Sheet for the stator of a servo motor: 108 make a pack 54 mm long, so 2,160,000 a year. All sizes are in mm from the axis, with angles from the middle of one tooth.

- Housing: aluminium, bore 55 JS6, fitted hot. The pack must stay tight with the housing at 110 °C and hold 3.82 N m.
- Rotor: 29.3 over its tape, eight poles. Each of twelve teeth takes up to 325 µWb, and the yoke carries half of that. Keep both under 1.7 T with no current.
- Winding: one coil on each tooth, 53 turns of 0.55 wire over a 0.2 liner. A 1.3 needle must pass down every slot.
- End insulators: 1.0 pegs at radius 26.35, at 60°, 120°, 240° and 300°. They have pits of 1.5 at radius 24.2 over all teeth, 0.5 deep, for anything that stands up there.

Flux sets the widths. A 4 mm tooth carries 325 / (4 x 54 x 0.97) = 1.55 T, and a 2.9 yoke 162 / (2.9 x 54 x 0.97) = 1.07 T. The slot floors are arcs about the axis, so the yoke keeps that depth over every slot and the rest goes to copper.

The sheet is M400-50A, 0.5 thick, from a progressive die. The bore is 30, which leaves 0.35 to the tape. Slot mouths are 2 wide, enough for the 1.3 needle.

The rim is 55.08 +0.06/0, 0.11 tight in the mean. The smallest fit, 55.08 in a bore of 55.01, is 0.07 tight. With housing and pack 90 K warmer, aluminium outgrows steel by 55 x 90 x 0.0000115 = 0.057. A lower limit of -0.02 would let the smallest fit come loose by about 0.007; with 0 it keeps about 0.013 when hot, which on the housing's 2.5 wall holds some 30 N m at a friction of 0.1. It still needs a hot test.

The pegs stand in open notches 1.15 wide. They lie behind teeth, where the flux parts to both sides. Four dimples lock the sheets; they sit at radius 24.2, in the roots of teeth without a notch, so that no tooth is weakened twice.

The model, in FreeCAD:

```python
"""Stator lamination."""

from math import asin, cos, degrees, hypot, radians, sin, tan
import FreeCAD as App
import Part
from FreeCAD import Vector

STATOR_BORE = 55
SHEET = 0.5
STATOR_D, GAP_D = STATOR_BORE + 0.08, 30  # shrink fit
# limits on STATOR_D: 0, +0.06; in a JS6 bore, the pack stays tight when the housing is hot
DIMPLE_D, DIMPLE_H, DIMPLE_GRIP = 1.2, 0.25, 0.02  # the die presses each sheet's dimples into the last one's, and gives finished packs
SLOTS, TOOTH_W, YOKE, MOUTH_W, SHOE_AT, SHOE_ANGLE, SLOT_R = 12, 4, 2.9, 2, 16.4, 55, 0.5
SLOT_HALF, SLOT_FLOOR_R = 180 / SLOTS, STATOR_D / 2 - YOKE
STATOR_DIMPLE_R = 24.2
PEG_ANGLES = (60, 120, 240, 300)
PEG_R = 26.35
PEG_D = 1.15

ORIGIN, Z = Vector(0, 0, 0), Vector(0, 0, 1)


def polar(r, angle):
    return r * cos(radians(angle)), r * sin(radians(angle))


def slope(angle):
    return tan(radians(angle))


def quarters(r, angle):
    return [polar(r, angle + 90 * k) for k in range(4)]


def dimpled(sheet, points):
    """A lamination with its interlocks: a peg above, a pit below."""
    pegs = [Part.makeCylinder((DIMPLE_D + DIMPLE_GRIP) / 2, DIMPLE_H, Vector(x, y, SHEET)) for x, y in points]
    pits = [Part.makeCylinder(DIMPLE_D / 2, DIMPLE_H, Vector(x, y, 0)) for x, y in points]
    return sheet.fuse(pegs).cut(pits)


STATOR_DIMPLES = quarters(STATOR_DIMPLE_R, 0)  # in teeth that have no notch behind them


def slot_side():
    """One side of a slot that lies along x: its corners at the shoe and at the tooth's root."""
    c, s = polar(1, SLOT_HALF)
    flank = TOOTH_W / 2
    return (SHOE_AT, (SHOE_AT * s - flank) / c), polar(SLOT_FLOOR_R, SLOT_HALF - degrees(asin(flank / SLOT_FLOOR_R)))


def prism(side, middle):
    """A prism of the sheet's thickness, symmetric about x: its side, mirrored, and an arc through middle that joins the two."""
    upper = [Vector(u, w, 0) for u, w in side]
    lower = [Vector(u, -w, 0) for u, w in side[::-1]]
    arc = Part.Arc(upper[-1], Vector(middle, 0, 0), lower[0]).toShape()
    lines = Part.makePolygon(lower + upper)
    return Part.Face(Part.Wire(lines.Edges + [arc])).extrude(Vector(0, 0, SHEET))


def slot_shape():
    """Both sides of a slot and its floor, which is an arc about the axis, so that the yoke has one depth all round."""
    shoe, root = slot_side()
    mouth = (GAP_D / 2 - 1, MOUTH_W / 2)
    lip = (shoe[0] - (shoe[1] - MOUTH_W / 2) / slope(SHOE_ANGLE), MOUTH_W / 2)
    slot = prism([mouth, lip, shoe, root], hypot(*root))
    corners = [e for e in slot.Edges
               if abs(e.CenterOfMass.z - SHEET / 2) < 1e-6 and e.CenterOfMass.x > SHOE_AT - 0.01]
    return slot.makeFillet(SLOT_R, corners)


def slot_pattern():
    slot = slot_shape()
    return [slot.rotated(ORIGIN, Z, SLOT_HALF + k * 360 / SLOTS) for k in range(SLOTS)]


def peg_notches():
    notch = prism([(STATOR_D - PEG_R, PEG_D / 2), (PEG_R, PEG_D / 2)], PEG_R - PEG_D / 2)
    return [notch.rotated(ORIGIN, Z, a) for a in PEG_ANGLES]


# the seams of the two round faces lie in a notch and in a slot's mouth
disc = Part.makeCylinder(STATOR_D / 2, SHEET).rotated(ORIGIN, Z, PEG_ANGLES[0])
bore = Part.makeCylinder(GAP_D / 2, SHEET).rotated(ORIGIN, Z, SLOT_HALF)
sheet = disc.cut(bore).cut(slot_pattern() + peg_notches())

result = dimpled(sheet, STATOR_DIMPLES)
Part.show(result)
```
